The last gear on each side of a toy robot's drive turns a wheel through a knurled 2.0 mm half-axle; with one a side, that makes 400,000 a year. A 9-tooth pinion (module 0.4, pressure angle 20 degrees, shift +0.4, 1.8 mm wide) drives it at 7.45 mm between centres with a ratio of 28 to 9. The pinion's outer face is level with the gear's, and inward of it follows its own 26-tooth wheel, 10.96 mm across and 1.4 wide. In reverse, a 24-tooth idler (no shift, 1.5 mm wide) drives the left gear instead, at 10.39 mm between centres. The axle has a collar, 3.4 mm across and 0.6 thick, whose outer face must lie level with the gear's; a side plate follows 0.1 mm further out. Inward, a bearing post begins 3.1 mm from that outer face. The housing's floor is 6.3 mm below the axle. The post is ABS, the plate and the other gears are acetal, and the train is greased. At stall the gear must pass 17 mN m to the axle without slipping.

Twenty-eight teeth of module 0.4 give a tip radius of 5.94 mm, which clears the floor by about 0.4. The toothed part is 1.4 mm wide and stays within the pinion's 1.8.

A press fit that short would be a poor grip: 17 mN m is 17 N at the axle's 1 mm radius. So a 3.5 mm hub carries the bore on inward. It passes the pinion's wheel with 0.2 mm to spare, and can't be made thicker. It ends 3.0 mm from the outer face, 0.1 short of the bearing post, and leaves 2.4 mm of bore behind the collar, of which the chamfer takes 0.3 and the knurl grips 2.1. The bore is 1.98 mm, and the axle's knurl bites into it.

A recess 3.6 mm across and 0.6 deep swallows the collar, so both outer faces end level and the collar sets how far the gear is pressed on. A chamfer behind the recess leads the axle in.

It is moulded in acetal, which slides well on the ABS post. Against the plate and the other gears acetal meets acetal, a pair that wears and squeaks when dry, so there it needs the train's grease. The gate sits in a dimple, below the face that runs along the plate.

CAD program (CadQuery, mm):

```python
"""Output gear."""

import math
import cadquery as cq

FIT = 0.1  # a side, round a piece that only lies in its seat
LEAD = 0.3  # chamfers that lead a shaft or a peg in
GRIP = 0.02  # on the diameter, where a knurled steel shaft is pressed into plastic; the knurl stands 0.1 to 0.15 above that
MODULE, PRESSURE_ANGLE, BACKLASH = 0.4, 20, 0.12
PINION_TEETH, GEAR_TEETH, OUTPUT_TEETH, IDLER_TEETH = 9, 26, 28, 24
TOOTH_FORMS = {PINION_TEETH: (0.4, 0.85, 1.4), GEAR_TEETH: (-0.3, 1, 1.25), OUTPUT_TEETH: (-0.15, 1, 1.4), IDLER_TEETH: (0, 1, 1.4)}  # shift, addendum, dedendum
GEAR_W = 1.4
GATE_R, DIMPLE_D, DIMPLE_H = 3, 1.7, 0.35  # a dimple keeps the stub of each gate under its running face
AXLE_D = 2
COLLAR_D, COLLAR_T, OUTPUT_HUB_D, OUTPUT_HUB_L = 3.4, 0.6, 3.5, 3  # the axle's collar lies behind the side plate


def polar(centre, reach, angle):
    return centre[0] + reach * math.cos(math.radians(angle)), centre[1] + reach * math.sin(math.radians(angle))


def turned(profile):
    """A solid of revolution about z from (r, z) corners."""
    return cq.Workplane("XZ").polyline(profile).close().revolve(360, (0, 0), (0, 1))


def bore(d, length, lead=LEAD):
    """A hole with a lead-in at its lower end."""
    return turned([(0, 0), (d / 2 + lead, 0), (d / 2, lead), (d / 2, length), (0, length)])


def dimple(x, z=0, d=DIMPLE_D):
    """The hollow round a gate, in a face that looks down."""
    return cq.Workplane(obj=cq.Solid.makeCone(d / 2, d / 2 - DIMPLE_H / 2, DIMPLE_H, pnt=cq.Vector(x, 0, z)))


def teeth(count):
    """An involute outline, with a tooth along x."""
    pressure, (shift, addendum, dedendum) = math.radians(PRESSURE_ANGLE), TOOTH_FORMS[count]
    pitch = MODULE * count / 2
    base, tip, root = pitch * math.cos(pressure), pitch + MODULE * (addendum + shift), pitch - MODULE * (dedendum - shift)
    involute = lambda a: math.tan(a) - a
    at_base = (math.pi / 2 + 2 * shift * math.tan(pressure) - BACKLASH / MODULE / 2) / count + involute(pressure)
    half = lambda r: math.degrees(at_base - involute(math.acos(min(base / r, 1))))
    foot = max(base, root)
    flank = (foot + tip) / 2
    outline = cq.Workplane("XY").moveTo(*polar((0, 0), root, -half(root)))
    for k in range(count):
        middle = 360 * k / count
        spot = lambda r, way: polar((0, 0), r, middle + way * half(r))
        if k > 0:
            outline = outline.lineTo(*spot(root, -1))
        if root < base:
            outline = outline.lineTo(*spot(foot, -1))
        outline = (
            outline.threePointArc(spot(flank, -1), spot(tip, -1))
            .lineTo(*spot(tip, 1))
            .threePointArc(spot(flank, 1), spot(foot, 1))
        )
        if root < base:
            outline = outline.lineTo(*spot(root, 1))
    return outline.close()


gear = (
    teeth(OUTPUT_TEETH)
    .extrude(GEAR_W)
    .union(cq.Workplane("XY").circle(OUTPUT_HUB_D / 2).extrude(OUTPUT_HUB_L))
    .cut(cq.Workplane("XY").circle(COLLAR_D / 2 + FIT).extrude(COLLAR_T))
    .cut(bore(AXLE_D - GRIP, OUTPUT_HUB_L).translate((0, 0, COLLAR_T)))
    .cut(dimple(GATE_R))
)

result = gear
```
